The customer's vacuum hose clamps to this fitting on the back of an oven. Outside it must be a KF25 flange to ISO 2861: 40 across, rim 3 thick, back at 15 degrees, recess 26.2 x 2.5 for the centring ring.

It passes through a 1.5 mm steel plate with a 16.4 hole; take the plate's outer face as datum. Inside follow a toothed washer of 1.2 and an M16 x 1.5 lock nut 6 thick. Behind that a 10L compression nut, also M16 x 1.5, needs 8 mm of thread and draws a 10 x 1 pipe into a 24 degree seat (ISO 8434-1).

The hose drags on it whenever someone moves the pump, and it must not turn while the nuts are tightened. Water vapour passes through. Sealing faces get knocked, so they must not be soft. We make 2,000 ovens a year.

One piece turned from 304 bar joins flange and pipe without a weld or an extra seal. Stainless resists the vapour, and its sealing face stands up to clamps and knocks. It is passivated.

Outside, a 28 mm neck carries the flange, whose face is 16.5 from the plate. Inside, the threaded nose is 20 long. Plate, washer and lock nut take 8.7 of it, and 11.3 remain for the pipe nut that needs 8. The nose ends in the 24 degree seat with its tube stop 7 deep.

The bore is 8, like the pipe's. Between 3 and 8 from the plate it opens in a cone to 24, the hose's width, which leaves 2 mm of wall in the neck.

Two milled flats, 24 apart, lie in the first 5 mm, where the bore is still narrow and the wall thick. A thin spanner there, no more than 4.5 mm thick, takes the nuts' torque; a common one of that size is about 10 thick and does not go in. The flange's edges are broken by 0.25.

CAD program (build123d, mm):

```python
"""Pump port. KF25 flange to ISO 2861, its back at 15 degrees, on a 10L bulkhead"""

import math
from build123d import *

VALVE_BORE = 8
BIG = (10, 16)
SOCKET_DEPTH = 7
PORT_OUT, PORT_NOSE, PORT_FUNNEL, PORT_FLATS, PORT_FLAT_L = 16.5, 20, (3, 8), 24, 5
KF_D, KF_RIM, KF_RECESS, KF_NECK, KF_BORE = 40, 3, (26.2, 2.5), 28, 24  # ISO 2861 KF25
EDGE_BREAK = 0.25  # on the flange's edges
LOW = (Align.CENTER, Align.CENTER, Align.MIN)
HIGH = (Align.CENTER, Align.CENTER, Align.MAX)
CUT = Mode.SUBTRACT


def outline(*points):
    return Face(Wire.make_polygon([(u, v, 0) for u, v in points]))


def half_section(*points):
    """(radius, z) round one side of a turned piece."""
    return Plane.XZ * outline(*points)


def end_rim(builder, end):
    """The outermost edge of a turned piece's lower (0) or upper (-1) end."""
    return builder.edges().group_by(Axis.Z)[end].sort_by(SortBy.LENGTH)[-1]


def level_edges(builder, z):
    return builder.edges().filter_by_position(Axis.Z, z - 0.01, z + 0.01)


def cone_seat(size, mouth, way):
    """ISO 8434-1 24 degree seat and tube stop, open at z = mouth toward way."""
    r = size[0] / 2
    return half_section((0, mouth), (r + 1.15, mouth), (r + 0.05, mouth - way * 5.2), (r + 0.05, mouth - way * SOCKET_DEPTH), (0, mouth - way * SOCKET_DEPTH))


rim = PORT_OUT - KF_RIM
neck = rim - (KF_D - KF_NECK) / 2 * math.tan(math.radians(15))
with BuildPart() as port:
    revolve(half_section((0, 0), (KF_NECK / 2, 0), (KF_NECK / 2, neck), (KF_D / 2, rim), (KF_D / 2, PORT_OUT), (0, PORT_OUT)), Axis.Z)
    Cylinder(BIG[1] / 2, PORT_NOSE, align=HIGH)
    chamfer(end_rim(port, 0), 1)
    with GridLocations(0, PORT_FLATS + KF_NECK, 1, 2):
        Box(KF_NECK, KF_NECK, PORT_FLAT_L, align=LOW, mode=CUT)  # spanner flats
    with Locations((0, 0, PORT_OUT)):
        CounterBoreHole(VALVE_BORE / 2, KF_RECESS[0] / 2, KF_RECESS[1])
    revolve(half_section((0, PORT_OUT), (KF_BORE / 2, PORT_OUT), (KF_BORE / 2, PORT_FUNNEL[1]), (VALVE_BORE / 2, PORT_FUNNEL[0]), (0, PORT_FUNNEL[0])), Axis.Z, mode=CUT)
    revolve(cone_seat(BIG, -PORT_NOSE, -1), Axis.Z, mode=CUT)
    chamfer([*level_edges(port, PORT_OUT), *level_edges(port, rim).filter_by(GeomType.CIRCLE), level_edges(port, PORT_OUT - KF_RECESS[1]).sort_by(SortBy.LENGTH)[0]], EDGE_BREAK)

result = port.part
```
